This is the lift-off lid of a robot's right forearm. With it off, a technician reaches the finger drives. x runs from the elbow axis to the hand, z outward; the lower shell meets it at z = 0.

Neighbours, each shared with the lower shell:
- a roll bearing, 42 mm outside and 7 mm wide, about the x axis from x = 55.5
- the roll servo, from x = 76.5 to 108.5, up to z = 12.4 and out to y = -35.1
- the wrist servo, from x = 207 to 252, 24.7 mm wide, top at z = 16; the wrist's plate swings over it from z = 20
- five line drums, up to z = 17.8, two with screws at x = 190, y = ±12.3
- two 3 mm line sheaths that leave at y = ±16.4, z = 14.5, and stay in place when the lid comes off; inside, they loop toward the elbow as far as x = 100.5 and cross over the roll servo, at z = 17 and 20
- the roll servo's lead, which comes out of the bearing and runs over that servo, at about z = 20, to its far end.

The loaded hand bends the bearing end with about 2 N m. Make 20 a year.

The lid has to come off without disturbing the lines, so the sheaths run in slots that are open at the parting face. Five screws hold it, their heads sunk in wells with 4 mm of plastic beneath.

The lid ends at x = 226, short of the wrist's plate, so it comes off with the hand on. With half of the band round the wrist servo's nose, it would meet that plate after 14 mm of lift, still round the servo. The whole band is therefore asked of the lower shell's designer: 12 mm deep from z = 0 down, and 8 mm where it passes over the thumb servo's lead.

Nor does the lid have bars over the roll servo. With their tops at z = 15 they would lie under the sheaths' loops and the servo's lead, and would drag them up. A separate bridge, from x = 74 to 111 and no higher than z = 15, is asked of the same designer. It stays 0.5 mm clear of the lid, and three more 2.9 x 13 screws hold it to the lower shell: two beyond the servo's nose and one beyond its tail, at the end near the bearing. Without the bridge nothing holds that servo down, so the arm mustn't run before it is in.

It is a PETG shell with 2.5 mm walls, printed on its parting face so that the layers run along the limb. It holds the upper half of the bearing's groove.

The wrist servo sits at an open end and could slide out. The lower shell's band round its nose stops it forward; this lies below the room for the servo's horn and is 2.4 mm thick in front, but only about 1.6 mm at the corners. An angle grown from the roof laps its tail edge by 3.5 mm, on top and behind, and stops it from sliding back or rocking. Beyond x = 226 there is no lid, which leaves the wrist's plate free to swing.

There are five windows in the roof. Two of them lie over the drum screws at x = 190, so those can be reached with the lid on.

The model, in CadQuery:

```python
"""Right forearm back."""

import math
import cadquery as cq

BOTH = (1, -1)
FAR = 400  # beyond any piece

WALL = 2.5
PUSH = 0.1  # a side, round servos and spigots
SEAT_PLAY = 0.1  # on the diameter of a bearing that lies between two shells
LEAD_IN = 0.6
SHELL_SCREW_HEAD_D, SHELL_SCREW_CLEAR = 5.5, 3.3  # TAPPING 2.9x13
SHELL_GRIP = 4
BOSS_D = 9
ROLL_BEARING_OUTER, ROLL_BEARING_WIDTH = 42, 7  # 6806
ARM_SERVO_NOSE, ARM_SERVO_TAIL = 10.1, 35.1  # 50 kg cm, STS3250 size
ARM_SERVO_WIDTH, ARM_SERVO_HEIGHT = 24.7, 32
ARM_SERVO_HORN_D, ARM_SERVO_HORN_FACE = 20, 20
SOCKET_STEP_X, SOCKET_STEP_Z = -23, -7
TAIL_STOP_T, TAIL_SEAT = 3, 3.5  # the wall behind an arm servo's tail, and how far a seat laps each face there, short of the plugs' way
HUB_NECK = 10
HUB_REACH = WALL + ROLL_BEARING_WIDTH + HUB_NECK  # from a roll seam to the horn
TWIST_X = 53
WRIST_X = 242
FOREARM_ROWS = [(x, back, front, -z, z, n) for x, back, front, z, n in (
    (TWIST_X, -48, 30, 29, 2.7), (100, -43, 28, 28, 3), (140, -36, 29, 26, 3.6), (180, -31, 29, 24, 4.2), (215, -29, 28, 23, 4.5), (WRIST_X + 1, -27, 27, 23, 4.5))]
TWIST_SERVO_X = TWIST_X + HUB_REACH + ARM_SERVO_HORN_FACE
YAW_SEAT = (ARM_SERVO_HEIGHT / 2, 22, 10)  # z of the servo's face, z in the shell's wall, width
FOREARM_SITES = [(66, -38), (84, 21), (126, -28), (219, -22.5), (219, 22.5)]
FOREARM_WINDOWS = [(98, -28, 17, 15), (98, 24, 17, 12), (160, -2, 21, 21), (196, 13, 20, 15), (196, -13, 20, 15)]  # x, y, length, width
SHEATH_RUN = (21.3, 15.7)
SHEATH_SLOT = (14.6, 18.2)


def span(half):
    return -half, half


def block(xs, ys, zs):
    """A box between two x, two y and two z."""
    pairs = (xs, ys, zs)
    size = [abs(b - a) for a, b in pairs]
    return cq.Workplane("XY").box(*size, centered=False).translate(tuple(min(pair) for pair in pairs))


def section(x, y0, y1, z0, z1, fullness):
    """A closed curve across x, between an ellipse and a rectangle."""
    points = []
    for k in range(20):
        angle = math.radians(225 + 18 * k)
        c, s = math.cos(angle), math.sin(angle)
        r = (abs(c) ** fullness + abs(s) ** fullness) ** (-1 / fullness)
        points.append(cq.Vector(x, (y0 + y1 + (y1 - y0) * r * c) / 2, (z0 + z1 + (z1 - z0) * r * s) / 2))
    return cq.Wire.assembleEdges([cq.Edge.makeSpline(points, periodic=True, parameters=list(range(21)))])


def even(rows):
    """Rows at even steps, on curves that pass through the given ones and never overshoot them."""
    steps = [math.hypot(b[0] - a[0], max(abs(v - u) for u, v in zip(a[1:5], b[1:5]))) for a, b in zip(rows, rows[1:])]
    rates = [[(v - u) / h for u, v in zip(a, b)] for a, b, h in zip(rows, rows[1:], steps)]
    slopes = [rates[0], *([2 * p * q / (p + q) if p * q > 0 else 0 for p, q in zip(a, b)] for a, b in zip(rates, rates[1:])), rates[-1]]
    count = max(round(sum(steps) / 16), 8)
    for i in range(count):
        s, k = i * sum(steps) / (count - 1), 0
        while k < len(steps) - 1 and s > steps[k]:
            s, k = s - steps[k], k + 1
        t, h = s / steps[k], steps[k]
        yield [(1 + 2 * t) * (1 - t) ** 2 * a + t * (1 - t) ** 2 * h * p + t * t * (3 - 2 * t) * b + t * t * (t - 1) * h * q
               for a, b, p, q in zip(rows[k], rows[k + 1], slopes[k], slopes[k + 1])]


def skin(rows, wall=0, ends=(0, 0)):
    """A smooth solid lofted through rows; with a wall, the room inside it, which stops short of each end by ends."""
    first, last = rows[0][0], rows[-1][0]
    stretch = (last - first - sum(ends)) / (last - first)
    rows = [(first + ends[0] + (x - first) * stretch, y0 + wall, y1 - wall, z0 + wall, z1 - wall, n) for x, y0, y1, z0, z1, n in rows]
    return cq.Workplane(obj=cq.Solid.makeLoft([section(*row) for row in even(rows)]))


def tail_seat(face, wall, wide):
    """An angle with a lead-in that grows from a shell's wall and takes one edge of an arm servo's tail, against sliding and rocking."""
    x, z = -ARM_SERVO_TAIL - PUSH, face + PUSH
    back, front, lip = x - TAIL_STOP_T, x + TAIL_SEAT, z - TAIL_SEAT
    side = [(back, wall), (front, wall), (front, z), (x, z), (x, lip + LEAD_IN), (x - LEAD_IN, lip), (back, lip)]
    return cq.Workplane("XZ", origin=(WRIST_X, 0, 0)).polyline(side).close().extrude(wide / 2, both=True)


def bearing_seat(outer, width, x, beyond=WALL + 1):
    """A groove for the outer ring, between two lips that touch that ring only."""
    lip, seat, w = (outer - 3) / 2, (outer + SEAT_PLAY) / 2, width
    profile = [(-WALL - 1, 0), (-WALL - 1, lip), (0, lip), (0, seat), (w + PUSH, seat), (w + PUSH, lip), (w + beyond, lip), (w + beyond, 0)]
    return cq.Workplane("XY", origin=(x, 0, 0)).polyline(profile).close().revolve(360, (0, 0, 0), (1, 0, 0))


# The room inside the shell
room = (
    skin(FOREARM_ROWS, WALL, (0, -1))
    .cut(block((0, TWIST_X + 12), span(FAR), span(FAR)))
    .cut(block((208, 224), span(FAR), span(FAR)))  # cradle of the yaw servo
)
for x, y in FOREARM_SITES:  # a web from each screw to the nearest wall
    way = math.copysign(1, y)
    room = room.cut(block((x - BOSS_D / 2, x + BOSS_D / 2), (y - way * BOSS_D / 2, way * FAR), span(FAR)))

# The upper shell
arm = (
    skin(FOREARM_ROWS)
    .cut(room)
    .cut(block((0, FAR), span(FAR), (-FAR, 0)))
    .cut(block((226, FAR), span(FAR), span(FAR)))  # the lid ends short of the wrist's plate
    .cut(bearing_seat(ROLL_BEARING_OUTER, ROLL_BEARING_WIDTH, TWIST_X + WALL))
)

# The roll servo's nest, with room for its horn and its plugs
depth = ARM_SERVO_HEIGHT / 2 + PUSH
arm = (
    arm.cut(block((TWIST_SERVO_X - depth, TWIST_SERVO_X + depth), (-ARM_SERVO_TAIL - PUSH, ARM_SERVO_NOSE + PUSH), span(ARM_SERVO_WIDTH / 2 + PUSH)))
    .cut(
        cq.Workplane("YZ", origin=(TWIST_SERVO_X - ARM_SERVO_HORN_FACE - 1, 0, 0))
        .circle(ARM_SERVO_HORN_D / 2 + 1)
        .extrude(ARM_SERVO_HORN_FACE + 1)
    )
    .cut(block((TWIST_SERVO_X - SOCKET_STEP_Z, TWIST_SERVO_X + depth), (-ARM_SERVO_TAIL - 3, SOCKET_STEP_X), span(ARM_SERVO_WIDTH / 2 - 1)))
)

# The yaw servo's nest
arm = (
    arm.cut(block((WRIST_X - ARM_SERVO_TAIL - PUSH, WRIST_X + ARM_SERVO_NOSE + PUSH), span(ARM_SERVO_WIDTH / 2 + PUSH), span(depth)))
    .union(tail_seat(*YAW_SEAT))
    .cut(block((100, 112), (-37, -22), span(11)))  # the roll servo's leads
)

for x, y, long, wide in FOREARM_WINDOWS:
    arm = arm.cut(cq.Workplane("XY", origin=(x, y, 15.5)).rect(long, wide).extrude(50).edges("|Z").fillet(2))

for s in BOTH:  # the sheaths slide in open slots, so that the shell lifts off them
    arm = arm.cut(block((207, 226), [s * y for y in SHEATH_SLOT], (0, SHEATH_RUN[1] + 1)))

# Clearance hole and counterbore under each screw's head
arm = arm.cut(
    cq.Workplane("XY").pushPoints(FOREARM_SITES).circle(SHELL_SCREW_CLEAR / 2).extrude(SHELL_GRIP + 1)
).cut(
    cq.Workplane("XY", origin=(0, 0, SHELL_GRIP)).pushPoints(FOREARM_SITES).circle((SHELL_SCREW_HEAD_D + 0.9) / 2).extrude(60)
)

result = arm
```
